This piece carries the alternator end of a generator's power unit and is welded between the two base tubes of the frame. Take the midpoint between the tubes as datum, with heights from the floor. The tubes are 19 mm across, 300 mm apart on centres, their centres 29 mm up.

Two rubber mounts button into 21 mm holes, at 31 mm and -121 mm along the piece. They sit on a face 32 mm up and grip 2.5 mm sheet. Each has a 32 mm round body above the sheet and a 28 mm rim and washer below.

A rubber foot hangs under each tube, centred 20 mm to one side of our centreline. It is 34 mm across at 17 mm height and ends 22 mm up.

Each mount brings up to 70 N at rest and 280 N in a jolt. We need 50,000 a year, for outdoor use.

The mounts need a flat 2.5 mm seat, and the span between the tubes is 281 mm. A flat strip would sag, so I fold a channel with its legs down: 48.5 mm wide and 15 mm deep. Inside radii of 4 mm leave 35.5 mm of flat, enough for the 32 mm mount above and the 28 mm rim below.

The worst section is at the inner hole. With 280 N on both mounts the moment there is about 20,800 N mm; over 252 mm³ that gives 83 MPa, with the ends taken as hinged. S355 leaves more than four times that, which I keep for drops harder than the stated jolt.

The legs would run into the feet, so their lower corners are cut back 5.5 mm for the first 10 mm and taper out at 18 mm. That clears the top of the foot by 0.5 mm.

A progressive die pierces, trims and folds it. The outer hole keeps 9 mm of sheet to the end. It is powder coated with the frame after welding.

CAD program (OpenSCAD, mm):

```openscad
// Alternator cross member. x runs along it from the midpoint between the tubes; z = 0 is the face that the mounts sit on, 32 mm above the floor.

$fn = 96;

TUBE_D = 19;
FRAME_Y = 150;
MEMBER_LENGTH = 2 * FRAME_Y - TUBE_D;
MEMBER_DEPTH = 15;
// a bent section: its middle line, thickness and inside radius
MEMBER_LINE = [[-23, -MEMBER_DEPTH], [-23, -1.25], [23, -1.25], [23, -MEMBER_DEPTH]];
MEMBER_T = 2.5;
MEMBER_R = 4;
MEMBER_RELIEF = [[0, 0], [0, 5.5], [10, 5.5], [18, 0]];  // from the end, from the flange's edge: it clears the foot
AXIS_Y = -45;
LEG_Y = 76;
CUSHION_NECK = 21;
eps = 0.1;

// The channel's envelope in section, at an offset from the middle line.
module block(line, offset, radius, below = 0) {
    y = line[2][0] + offset;
    top = line[2][1] + offset;
    bottom = line[3][1];
    hull() {
        for (side = [-1, 1])
            translate([side * (y - radius), top - radius])
                circle(r = radius);
        translate([-y, bottom - below])
            square([2 * y, below + eps]);
    }
}

// A length of sheet bent into a channel, open downwards, centred on the plane of its section.
module folded(line, t, r, length) {
    rotate([90, 0, 90])
        linear_extrude(height = length, center = true)
            difference() {
                block(line, t / 2, r + t);
                block(line, -t / 2, r, below = eps);
            }
}

module necks() {
    for (side = [-1, 1])
        translate([AXIS_Y + side * LEG_Y, 0, -MEMBER_T - eps])
            cylinder(d = CUSHION_NECK, h = MEMBER_T + 2 * eps);
}

// The relief at the -x end, run out past the end and the flange's edge.
module relief() {
    translate([-MEMBER_LENGTH / 2, 0, -MEMBER_DEPTH])
        rotate([90, 0, 0])
            linear_extrude(height = 60, center = true)
                hull()
                    for (d = [0, -eps])
                        translate([d, d])
                            polygon(MEMBER_RELIEF);
}

difference() {
    folded(MEMBER_LINE, MEMBER_T, MEMBER_R, MEMBER_LENGTH);
    necks();
    for (end = [0, 1])
        mirror([end, 0, 0])
            relief();
}
```
